A jack's arms are pressed from 2.28 mm sheet and mesh by teeth at their pivots, but a single sheet makes the teeth too narrow. This part lies flat on the arm's wall and doubles them.

Datum is the pivot, a 9 mm pin. The wall has three teeth, 51.4 degrees apart. Their straight flanks run from 11 mm radius in the gaps toward 42 mm on the teeth's centre lines, with tips rounded to 3.7 mm and roots to 3 mm. They mesh with like teeth on a pivot 35 mm away.

The only flat place for a joint is centred 13 mm from the pivot, 108.6 degrees back from the first tooth. It is clear for 7.7 mm around; a rib and a bend lie beyond. Beside the wall there is 2.7 mm of room.

A sideways push on the raised jack loads a pair of teeth with about 2 kN, half of it on this part. Quantity: 800,000 a year, at very low cost.

With 2.7 mm of room, a plate of the arm's own 2.28 mm S355 sheet fits and brings the teeth to 4.56 mm. It is blanked and pierced in one stroke, then painted with the arm.

The teeth repeat the wall's outline, so wall and plate share the load. Round the pivot the plate is a disc of 11 mm radius, which leaves 6.4 mm of metal beside the 9.2 mm hole. That hole is drilled to size through wall and plate together after welding. Punched separately, the two would not bear on the pin at once.

A round tail, 15.4 mm across, reaches to the flat place and takes one spot weld. A nugget for this sheet is about 7.55 mm, so the tail is two nuggets wide. The nugget's edge stays 13 - 4.6 - 3.8 = 4.6 mm from the bore. The pin locates the plate and the weld only stops it turning, so one weld is enough. Corners where disc, teeth and tail meet are rounded to 3 mm.

CAD program (CadQuery, mm):

```python
"""Tooth plate."""

import math
import cadquery as cq

T = 2.28                            # sheet of arms and base, 13 gauge
TOOTH_STEP = 360 / 14               # tooth to gap; the two walls differ by one step, so that like arms mesh
PLATE_TOOTH = 3                     # 4 on the mating plate, so each arm takes one plate of either kind
TOOTH_APEX, GAP_APEX = 42, 11       # where the flanks would meet; they clear by 0.3, and stay free when the load takes up the pivots' play
TOOTH_R, GAP_R = 3.7, 3             # a welded plate doubles the teeth to the width of a drawn rim
SPOT_AT, SPOT_ANGLE = 13, -31.5     # a plate's one spot weld, from the pivot and the line of holes: on the flat between bore, rib and bend
LAND_D = 15.4                       # the plate's tail round that weld, two nuggets of 7.55 wide
RIVET_HOLE = 9.2


def teeth(angle):
    """Corners of three teeth round a pivot, from gap to gap; the first tooth points along angle."""
    corners = []
    for k in range(-1, 6):
        r = GAP_APEX if k % 2 else TOOTH_APEX
        a = math.radians(angle + k * TOOTH_STEP)
        corners.append((r * math.cos(a), r * math.sin(a)))
    return corners


def at_radius(edge, r):
    """Whether an upright edge stands at distance r from the pivot."""
    c = edge.Center()
    return abs(math.hypot(c.x, c.y) - r) < 0.01


def tooth_plate(first_tooth):
    toothed = (
        cq.Workplane("XY")
        .polyline(teeth(0)).close()
        .extrude(T)
        .edges("|Z").filter(lambda e: at_radius(e, TOOTH_APEX))
        .fillet(TOOTH_R)
        # the two gaps between the teeth
        .edges("|Z").filter(lambda e: at_radius(e, GAP_APEX) and e.Center().x > 0 and e.Center().y > 0)
        .fillet(GAP_R)
    )
    hub = cq.Workplane("XY").circle(GAP_APEX).extrude(T)
    land = (
        cq.Workplane("XY")
        .transformed(rotate=(0, 0, SPOT_ANGLE - first_tooth * TOOTH_STEP + 180))
        .moveTo(-SPOT_AT, 0)
        .circle(LAND_D / 2)
        .extrude(T)
    )
    return (
        toothed.union(hub).union(land)
        # where the outer flanks and the land run into the hub
        .edges("|Z").filter(lambda e: at_radius(e, GAP_APEX))
        .fillet(GAP_R)
    )


result = (
    tooth_plate(PLATE_TOOTH)
    .faces(">Z").workplane(origin=(0, 0, 0))
    .hole(RIVET_HOLE)
)
```
